Background: in an outrunner motor the magnets turn round the stator. This ring holds them and closes their magnetic circuit.

- Fourteen neodymium magnets, 12 mm long, 4.4 mm wide and 1.5 mm thick, are glued inside with their backs on a 25.56 mm circle. They stand from 5.7 to 17.7 mm above the motor's mounting face and give about 1 T.
- An aluminium cap is pressed in from above. Its spigot is 25.67 mm across with a 1.33 mm wall, and its rim, 27.6 mm across, lands at 19.8 mm.
- The fixed base below, 26.6 mm across, ends at 3.6 mm.
- Speed up to 8,000 rpm, torque 0.12 N m.
- Low mass counts, since the craft steers by changing rotor speed.
- 20,000 a year.

The ring must carry flux, so it has to be steel. Mild steel S235, turned and bored from tube in one chucking, keeps the bore true to the outside.

The bore is 25.6 mm and the outside 27.6 mm, flush with the cap. A 1 mm wall is a compromise. Half a magnet's width at 1 T would ask about 2.2 T of it level with the magnets, or 1.7 T if the flux spreads over the ring's full height. The steel is therefore close to saturation, and some flux leaks outside. A 2 mm wall would double the ring's 10 g at the rim and slow the response. The motor's torque constant should be measured with this ring.

The cap's spigot is 0.07 mm oversize. Shared between steel and softer aluminium, that stretches the ring to about 175 MPa on average, under its 235 MPa yield. Next to the cap's stiff roof it is higher, so the fit must be tested.

The ring ends 0.6 mm above the base. A small chamfer at the top of the bore leads the cap in.

CAD program (FreeCAD, mm):

```python
"""Rotor ring."""

import FreeCAD as App
import Part
from FreeCAD import Vector

BELL_D, RING_WALL, RING_Z0, RING_Z1 = 27.6, 1, 4.2, 19.8


def revolved(*profile):
    points = [Vector(r, 0, z) for r, z in profile]
    face = Part.Face(Part.makePolygon(points + points[:1]))
    return face.revolve(Vector(0, 0, 0), Vector(0, 0, 1), 360)


def make_rotor_ring():
    outer, inner = BELL_D / 2, BELL_D / 2 - RING_WALL
    return revolved((inner, RING_Z0), (outer - 0.3, RING_Z0), (outer, RING_Z0 + 0.3), (outer, RING_Z1 - 0.2), (outer - 0.2, RING_Z1), (inner + 0.3, RING_Z1), (inner, RING_Z1 - 0.3))


result = make_rotor_ring()
Part.show(result)
```
